A black cover is needed for the outer end of a 12 V power module, to finish it and keep fingers from the fan. Take y across the 106 mm end and z up its 70 mm, from one corner. The case's walls are 1 mm thick and end level with its end wall. Only from y 64.5 to 91.5 do roof and floor run on, as two ears that carry the handle, and the bezel sits between these. It has 3 mm of depth, from the steel end wall to the shut handle, which stops on it. Behind it are a fan of 57 mm bore at y 43.5, z 35; a mains inlet with a flange of 27 x 35 mm, 3 mm thick, at y 88, z 41.5; and 5 mm lamps at y 79, 87.5 and 96, z 9. A latch part 14 mm wide comes through at y 36, z 4.7 to 8.2, on a 24 mm wide foot that stands 0.8 mm proud of the end wall. A lever swings through below z 5.3 from y 74 on. The case has 3 mm holes, 9 mm behind the end: in the roof at y 25.5 and 76, in the floor at y 7.5 and 70. In front of each hole the end wall leaves a gap along the roof or floor, at least 5.4 mm wide, 2 mm high and 12.5 mm deep. Only at y 7.5 does the end wall's own sheet, 1 mm thick, come down to 1.3 mm above the floor. Yearly need: 100,000.

Flame-retardant PC-ABS, injection moulded, gives face, grille and fastening in one shot. The face is 2 mm thick with a 1 mm deep hollow behind it, so only the rim rests on the end wall.

The grille has 5 x 8 cells of 9 x 6.1 mm. At pitches of 11.3 and 7.3 mm it is 67% open. The inlet's opening has 0.2 mm of play all round, and since flange and bezel are both 3 mm thick they finish flush. The lever's corner is cut away through the full depth.

Four arms, 5 mm wide and 1 mm thick, reach back to the holes in the case. Each has a 2.4 mm peg with a ramp that enters the wall by 0.6 mm. Pushing it past the edge strains the arm by 1.5 x 1 x 0.6 / 9² = 1.1%, which this plastic takes. Slides in the mould form the pegs. At y 7.5 arm and peg, together 1.6 mm high, can't pass the 1.3 mm under the end wall once that stands in the case. So the bezel must be laid on the end wall first, over the latch part, and all slid into the case together; then only the arm's root, which hardly bends, lies in the narrow place.

The part in FreeCAD (millimetres):

```python
"""Bezel. y and z are the brief's; x runs outwards along the case, with the end wall's outer face at x = 245."""

import math

import FreeCAD as App
import Part
from FreeCAD import Vector

LENGTH, DEPTH, HEIGHT = 245, 106, 70
MID = HEIGHT / 2
T = 1
EDGE_BACK = 0.5
PEG_X, PEG_D, TOP_PEGS = 236, 3, (25.5, 76)
LOW_PEGS = (7.5, 70)
INLET_AT = (88, 41.5)
INLET_FLANGE = (27, 35)
LAMP_Y, LAMP_Z, LAMP_D = (79, 87.5, 96), 9, 5
FACE, BEZEL_WALL = LENGTH + 3, 2
GRILLE_Y, GRILLE_PITCH, GRILLE_CELL, GRILLE_COUNT = 41, (11.3, 7.3), (9, 6.1), (5, 8)
ARM_W, ARM_T, PEG_R, PEG_H = 5, 1, PEG_D / 2 - 0.3, 0.7
GRIP_Y = (30, 42)
CAM_ROOM = 5.3
CAM_ROOM_Y = 74
LATCH_Y = sum(GRIP_Y) / 2
CATCH_W = 14
CATCH_FOOT = 24
CATCH_Z = (4.7, 5.3, 6.5, 8.2)


def about(middle, width):
    return middle - width / 2, middle + width / 2


def block(x, y, z):
    return Part.makeBox(x[1] - x[0], y[1] - y[0], z[1] - z[0], Vector(x[0], y[0], z[0]))


def fillet_along_x(box, radius):
    edges = [e for e in box.Edges if abs(e.tangentAt(e.FirstParameter).x) > 0.9]
    return box.makeFillet(radius, edges)


PEG_ARMS = [*((y, HEIGHT - T, 1) for y in TOP_PEGS), *((y, T, -1) for y in LOW_PEGS)]

back, y, z = FACE - BEZEL_WALL, (EDGE_BACK, DEPTH - EDGE_BACK), (T + 0.1, HEIGHT - T - 0.1)
bezel = fillet_along_x(block((LENGTH, FACE), y, z), 1)
bezel = bezel.cut(block((LENGTH, back), (y[0] + 1.5, y[1] - 1.5), (z[0] + ARM_T, z[1] - ARM_T)))

arm_length = LENGTH - PEG_X + PEG_D
narrowing = arm_length * math.tan(math.radians(0.6))
half_w, half_t = ARM_W / 2, ARM_T / 2

for arm_y, wall, way in PEG_ARMS:  # snap arms, with a ramp on each peg
    seat_z = wall - way * 0.1
    arm = Part.makeWedge(
        -half_w, 0, -half_t, -half_t + narrowing, -half_w + narrowing,
        half_w, arm_length, half_t, half_t - narrowing, half_w - narrowing,
    )
    # the wedge narrows along its own y, which is turned to -x
    arm.Placement = App.Placement(
        Vector(LENGTH, arm_y, seat_z - way * ARM_T / 2), App.Rotation(Vector(0, 0, 1), 90)
    )
    ramp_x = PEG_X - PEG_R - 0.1
    ramp_y = arm_y - 2 * PEG_R
    corners = [
        Vector(ramp_x - 4 * PEG_H, ramp_y, seat_z - way * 2 * PEG_H),
        Vector(ramp_x + 4 * PEG_H, ramp_y, seat_z + way * 2 * PEG_H),
        Vector(ramp_x + 4 * PEG_H, ramp_y, seat_z - way * 2 * PEG_H),
    ]
    ramp = Part.Face(Part.makePolygon(corners + corners[:1])).extrude(Vector(0, 4 * PEG_R, 0))
    peg = Part.makeCylinder(PEG_R, 2 * PEG_H, Vector(PEG_X, arm_y, seat_z - PEG_H)).common(ramp)
    bezel = bezel.fuse(arm).fuse(peg)

columns, rows = GRILLE_COUNT
grille = [
    block(
        (LENGTH, FACE),
        about(GRILLE_Y + (i - (columns - 1) / 2) * GRILLE_PITCH[0], GRILLE_CELL[0]),
        about(MID + (j - (rows - 1) / 2) * GRILLE_PITCH[1], GRILLE_CELL[1]),
    )
    for i in range(columns)
    for j in range(rows)
]
inlet = fillet_along_x(
    block(
        (LENGTH, FACE),
        about(INLET_AT[0], INLET_FLANGE[0] + 0.4),
        about(INLET_AT[1], INLET_FLANGE[1] + 0.4),
    ),
    2,
)
lamps = [
    Part.makeCylinder(LAMP_D / 2 + 0.05, FACE - LENGTH, Vector(LENGTH, lamp, LAMP_Z), Vector(1, 0, 0))
    for lamp in LAMP_Y
]
bezel = bezel.cut(Part.makeCompound([*grille, inlet, *lamps]))

bezel = bezel.cut(block((back, FACE), about(LATCH_Y, CATCH_W + 1), (CATCH_Z[0], CATCH_Z[3] + 0.5)))
bezel = bezel.cut(block((LENGTH, back), about(LATCH_Y, CATCH_FOOT + 1), (0, CATCH_Z[0])))
bezel = bezel.cut(block((LENGTH, FACE), (CAM_ROOM_Y, DEPTH), (0, CAM_ROOM)))  # the lever swings in here

result = bezel.removeSplitter()
Part.show(result)
```
